Between a servo motor's shaft and its magnets sits a round carrier, which also closes the magnetic circuit behind them.

1. Shaft seat: 20.025 mm, steel, ground.
2. Magnets: eight poles, in three rows of 25.4 mm, bonded on. Their inner faces lie on a 32.1 mm circle, and the adhesive wants 0.05 mm.
3. A balance ring is pushed against each end. It must not press on the magnets.
4. Torque: 11.1 N m at peak, reversing, with no slip.
5. Speed: 5000 rpm. Magnets and shaft seat must be concentric.
6. Yearly need: 10,000.

It has to be magnetic steel and is otherwise a plain ring, so it is turned from free-cutting bar. Bore and outside are finished in one clamping, which makes them concentric.

The outside is 32 mm, which leaves the 0.05 mm for adhesive. The 6 mm wall, together with the steel shaft inside, carries the flux from pole to pole.

A 20 mm bore on the 20.025 mm seat is a shrink fit. Its pressure is about 0.025 × 205,000 / 40 × (1 - (20/32)²) = 78 MPa. With friction of 0.12 over 76 mm of length it holds some 450 N m, far above 11.1 N m, so there is no key to upset the balance.

The three rows measure 76.2 mm and the sleeve 76.6 mm. The balance rings therefore stop on steel, 0.2 mm clear of the magnets at each end. Chamfers of 0.5 mm lead it on to the shaft.

The model, in build123d:

```python
"""Rotor sleeve."""

from build123d import *

LEAD_IN = 0.5
ROTOR_SEAT_D = 20
ROWS = 3
MAGNET_L = 25.4
SLEEVE_D = 32
ROTOR_L = ROWS * MAGNET_L
SLEEVE_L = ROTOR_L + 0.4  # the balance rings stop on the sleeve, clear of the magnets


def outline(corners, plane=Plane.XY):
    """A face through corners (u, v) or (u, v, radius)."""
    clockwise = sum(a[0] * b[1] - a[1] * b[0] for a, b in zip(corners, corners[1:] + corners[:1])) < 0
    corners = corners[::-1] if clockwise else corners
    with BuildSketch(plane) as face:
        Polygon(*[c[:2] for c in corners], align=None)
        for u, v, r in (c for c in corners if len(c) > 2):
            fillet(face.vertices().sort_by_distance((u, v))[0], r)
    return face.sketch


def section(corners):
    """The half section (radius, z) of a round piece."""
    return outline(corners, Plane.XZ)


def ring_section(outer_d, inner_d, z0, z1, chamfer_size=0):
    a, b, c = inner_d / 2, outer_d / 2, chamfer_size
    if not c:
        return section([(a, z0), (b, z0), (b, z1), (a, z1)])
    return section([(a, z0 + c), (a + c, z0), (b - c, z0), (b, z0 + c), (b, z1 - c), (b - c, z1), (a + c, z1), (a, z1 - c)])


with BuildPart() as sleeve:
    revolve(ring_section(SLEEVE_D, ROTOR_SEAT_D, 0, SLEEVE_L, LEAD_IN), Axis.Z)

result = sleeve.part
```
